A quadcopter's flight camera hangs between two metal side plates, and propeller vibration blurs its picture. A part is needed on the left to hold the camera off the metal.

- Datum: the camera's tilt axis, at x −64.2 from the frame's centre (tail positive) and z 21.5 from the ground.
- The gap between camera and metal is 0.5 mm.
- The metal web is 2.5 mm thick. Two round-ended windows in it, 7.4 × 4 mm and 8 × 4.8 mm, lie 8 mm above and below the axis on a line leaning 29° toward the tail at the top. They run square to that line.
- A third window, irregular, lies within x −77.7 to −65.8 and z 18.6 to 30.
- Two M2 camera screws, 16 mm apart, pass through from outside.
- The camera must be adjustable from 20° to 35° upward, then stay put.
- 3,000 a year.

Only a soft part can fill a 0.5 mm gap and still cushion the camera, so this one is pressed from silicone.

A flange 0.5 mm thick separates the camera from the metal. Three bosses pass through the windows. They are moulded 0.2 mm oversize all round, so they grip the web without adhesive. They stand 0.2 mm proud of it, so the camera's screw heads bear on silicone.

The two smaller bosses have slots 5.1 mm long and 1.9 mm wide. The width pinches an M2 screw slightly. The length lets it move about 1.6 mm each way at 8 mm from the axis, which is 11° either side of 29°. That covers the range asked for with a little to spare.

The large boss has two round holes and a curved slot of the same 1.9 mm width. All bosses stand on one side of the flange, so the mould parts there.

The model, in FreeCAD:

```python
"""Left camera insert. The flange lies between camera and metal; three bosses fill the web's windows, and the two smaller ones take the camera's screws.
Drawn lying flat: x is measured from the frame's centre, y is the height above the ground, and z points outward from the web's inner face. The tilt axis is at CAMERA_AXIS."""

import math
import FreeCAD as App
import Part
from FreeCAD import Vector

CAGE_T = 5
CORNER = 2  # corner radius of the flange
SILICONE_GRIP = 0.2
POST_Y = 13


def polar(length, angle):
    return length * math.cos(math.radians(angle)), length * math.sin(math.radians(angle))


def turned(points, angle, to=(0, 0)):
    """Points turned about the origin, then shifted."""
    c, s = polar(1, angle)
    return [(to[0] + x * c - y * s, to[1] + x * s + y * c) for x, y in points]


CAGE_Y = POST_Y - CAGE_T / 2
BOWL_DEPTH = 2.5
CAMERA_W = 20  # DJI O4 Pro camera, M2 side screws
CAMERA_AXIS, CAMERA_SCREWS, CAMERA_TILT = (-64.2, 21.5), 16, 29
CAMERA_SLOT_L, CAMERA_SLOT_W = 5.1, 1.9
SLOT_BOSSES = [(7.4, 4), (8, 4.8)]  # upper and lower: length, width
BIG_BOSS = [(-77.7, 24.2, 2.5), (-74.8, 27.4, 6), (-68.6, 30, 2), (-66.9, 27.5, 2), (-67.2, 25.8, 1), (-65.8, 23.4, 2), (-68.9, 21, 1), (-71.2, 18.6, 2), (-75.3, 20.7, 6)]
PIVOT_HOLES = [(-69.6, 27.2), (-68.6, 23.7)]
PIVOT_SLOT_R, PIVOT_SLOT = 6.1, (210, 40)  # about the first pivot hole: start angle, sweep
INSERT_FLANGE = [(-78.6, 24.5), (-76.2, 19), (-72.6, 13.6), (-65.6, 10), (-62.6, 15.5), (-56.4, 26), (-57.8, 30), (-62.5, 32), (-69.5, 30.5), (-75, 28)]
INSERT_PROUD = 0.2


def face_of(curves):
    return Part.Face(Part.Wire([c.toShape() for c in curves]))


def outline(points, radius=None):
    """A face through the points, with each corner rounded by its own radius or else by the given one."""
    corners = []
    for i, (x, y, *own) in enumerate(points):
        r = own[0] if own else radius
        p = Vector(x, y, 0)
        a = (Vector(*points[i - 1][:2], 0) - p).normalize()
        b = (Vector(*points[(i + 1) % len(points)][:2], 0) - p).normalize()
        half = a.getAngle(b) / 2
        setback = r / math.tan(half)
        middle = p + (a + b).normalize() * (r / math.sin(half) - r)
        corners.append((p + a * setback, middle, p + b * setback))
    curves = []
    for corner, following in zip(corners, corners[1:] + corners[:1]):
        curves += [Part.Arc(*corner), Part.LineSegment(corner[2], following[0])]
    return face_of(curves)


def slot(centre, length, width):
    """A face with round ends, tilted with the camera; the length is overall."""
    h, r = (length - width) / 2, width / 2
    face = face_of([
        Part.LineSegment(Vector(-h, -r, 0), Vector(h, -r, 0)),
        Part.Arc(Vector(h, -r, 0), Vector(h + r, 0, 0), Vector(h, r, 0)),
        Part.LineSegment(Vector(h, r, 0), Vector(-h, r, 0)),
        Part.Arc(Vector(-h, r, 0), Vector(-h - r, 0, 0), Vector(-h, -r, 0)),
    ])
    face.Placement = App.Placement(Vector(*centre, 0), App.Rotation(Vector(0, 0, 1), -CAMERA_TILT))
    return face


def arc_slot(centre, radius, start, sweep, width):
    """A face with round ends along an arc."""
    def at(r, angle):
        return Vector(*centre, 0) + Vector(*polar(r, angle), 0)

    end, w = start + sweep, width / 2
    inner, outer = radius - w, radius + w
    return face_of([
        Part.Arc(at(outer, start), at(outer, start + sweep / 2), at(outer, end)),
        Part.Arc(at(outer, end), at(radius, end) + Vector(*polar(w, end + 90), 0), at(inner, end)),
        Part.Arc(at(inner, end), at(inner, start + sweep / 2), at(inner, start)),
        Part.Arc(at(inner, start), at(radius, start) + Vector(*polar(w, start - 90), 0), at(outer, start)),
    ])


CAMERA_SLOTS = turned([(0, CAMERA_SCREWS / 2), (0, -CAMERA_SCREWS / 2)], -CAMERA_TILT, CAMERA_AXIS)

flange = CAGE_Y - CAMERA_W / 2
body = outline(INSERT_FLANGE, CORNER).extrude(Vector(0, 0, -flange))

bosses = [outline(BIG_BOSS).makeOffset2D(SILICONE_GRIP)]
for centre, (length, width) in zip(CAMERA_SLOTS, SLOT_BOSSES):
    bosses.append(slot(centre, length + 2 * SILICONE_GRIP, width + 2 * SILICONE_GRIP))
boss_height = CAGE_T - BOWL_DEPTH + INSERT_PROUD
body = body.multiFuse([b.extrude(Vector(0, 0, boss_height)) for b in bosses]).removeSplitter()

openings = [slot(centre, CAMERA_SLOT_L, CAMERA_SLOT_W) for centre in CAMERA_SLOTS]
openings.append(arc_slot(PIVOT_HOLES[0], PIVOT_SLOT_R, *PIVOT_SLOT, CAMERA_SLOT_W))
cutters = [o.translated(Vector(0, 0, -CAGE_T)).extrude(Vector(0, 0, 2 * CAGE_T)) for o in openings]
cutters += [Part.makeCylinder(CAMERA_SLOT_W / 2, 2 * CAGE_T, Vector(x, y, -CAGE_T)) for x, y in PIVOT_HOLES]

result = body.cut(cutters).removeSplitter()
Part.show(result)
```
